A robot vacuum sweeps dirt out of corners with a small spinning brush at its front edge. Design the body that holds the bristles. Heights are from the floor, on the brush's axis.

- Drive shaft, from above: shoulder at 17.5; below it a 5.4 mm square down to 11.1, tapering 0.6° a side. A gate stub may stand 0.6 below its end.
- One 2.2 mm screw from below, head 4.2 across, into the shaft's end.
- Recess in the robot: 27.4 across at its mouth, at 9, and 24.7 at its roof, at 18.5.
- Outside the recess, rigid parts stay between the floor and 9, within 45 of the axis.
- Bristles: bought nylon tufts, 2.4 x 60, stapled in by machine. They must reach 80 from the axis, with their outer half on the floor.
- 200 rpm; stall torque 0.16 N m. It hits furniture legs all day.
- 300,000 a year, plus spares.

Hard TPU suits a part that keeps hitting things: it gives and doesn't crack, yet still holds a square drive. At stall the square sees about 3 × 160/(5.4² × 6.4) = 2.6 MPa.

The hub is 22 mm across, which leaves room in the recess. Its square bore has the shaft's taper and is 7 mm deep, so the brush seats on the shoulder and leaves room for the gate stub. A 1.6 mm floor under the bore takes the screw.

Two arms reach out to 32 mm. Their tops lie at 8.4, just under the robot, and their undersides slope down toward the tips. Each carries one tuft in a 2.3 mm hole, tighter than the tuft, sloping 15° so that the bristles meet the floor and bend flat. The holes start about 23 mm from the axis, so a 60 mm tuft reaches just past 80. They slope across the mould's opening, so the tufting machine drills them and no slides are needed.

CAD program (CadQuery, mm):

```python
"""Side brush."""

import math
import cadquery as cq

THIN = 1.6
FINE_DRAFT = 0.6
SMALL_CLEAR = 2.4
BRUSH_HUB_D = 22
BRUSH_ARM_R = 32
TUFT_Z = 12.5
TUFT_SLOPE = 15
SIDE_SQUARE = 5.4
SIDE_SQUARE_Z = (10.5, 17.5)

TUFT_AXIS = cq.Plane(
    origin=(0, 0, TUFT_Z),
    xDir=(0, 1, 0),
    normal=(math.cos(math.radians(TUFT_SLOPE)), 0, -math.sin(math.radians(TUFT_SLOPE))),
)
TUFT_ROOT, TUFT_HOLE, TUFT_TURNS, BRUSH_PARTING = BRUSH_ARM_R - 8, 2.3, (0, 180), 8.4


def arm_outline(plane, tip_r=2.6, waist_r=4):
    """The outline of both arms, drawn taut round their tips and the waist between them."""
    tip = BRUSH_ARM_R - tip_r
    slope = math.asin((waist_r - tip_r) / tip)
    tip_x, tip_y = tip + tip_r * math.sin(slope), tip_r * math.cos(slope)
    waist_x, waist_y = waist_r * math.sin(slope), waist_r * math.cos(slope)
    return (
        plane.moveTo(-tip_x, -tip_y)
        .lineTo(-waist_x, -waist_y)
        .threePointArc((0, -waist_r), (waist_x, -waist_y))
        .lineTo(tip_x, -tip_y)
        .threePointArc((BRUSH_ARM_R, 0), (tip_x, tip_y))
        .lineTo(waist_x, waist_y)
        .threePointArc((0, waist_r), (-waist_x, waist_y))
        .lineTo(-tip_x, tip_y)
        .threePointArc((-BRUSH_ARM_R, 0), (-tip_x, -tip_y))
        .close()
    )


def side_brush_blank():
    """The hub and its two arms, before the holes for the tufts are drilled."""
    low, high = SIDE_SQUARE_Z
    r = BRUSH_HUB_D / 2
    hub = (
        cq.Workplane("XZ")
        .polyline([(0, 6), (r - 2, 6), (r, BRUSH_PARTING), (r - 0.3, high - 3), (r - 1.8, high - 3), (r - 2.1, low), (5.7, low), (5.5, high), (0, high)])
        .close()
        .revolve(360, (0, 0, 0), (0, 1, 0))
    )
    under = (
        cq.Workplane("XZ")
        .polyline([(-BRUSH_ARM_R - 1, 1.8), (-r, 4.5), (r, 4.5), (BRUSH_ARM_R + 1, 1.8), (BRUSH_ARM_R + 1, high), (-BRUSH_ARM_R - 1, high)])
        .close()
        .extrude(r, both=True)
    )
    parting = cq.Workplane("XY").workplane(offset=BRUSH_PARTING)
    arms = arm_outline(parting).extrude(1 - BRUSH_PARTING, taper=3).intersect(under)

    square = (
        cq.Workplane("XY")
        .workplane(offset=high)
        .rect(SIDE_SQUARE, SIDE_SQUARE)
        .extrude(low - high, taper=FINE_DRAFT)
    )
    below = cq.Workplane("XY").workplane(offset=3)
    recess = below.circle(5 / 2).extrude(low - THIN - 3, taper=FINE_DRAFT)
    screw = below.circle(SMALL_CLEAR / 2).extrude(low - 3)
    return hub.union(arms).cut(square).cut(recess).cut(screw)


brush = side_brush_blank()
tuft = (
    cq.Workplane(TUFT_AXIS)
    .workplane(offset=TUFT_ROOT)
    .circle(TUFT_HOLE / 2)
    .extrude(BRUSH_ARM_R + 3 - TUFT_ROOT)
)
for turn in TUFT_TURNS:
    brush = brush.cut(tuft.rotate((0, 0, 0), (0, 0, 1), turn))

result = brush
```
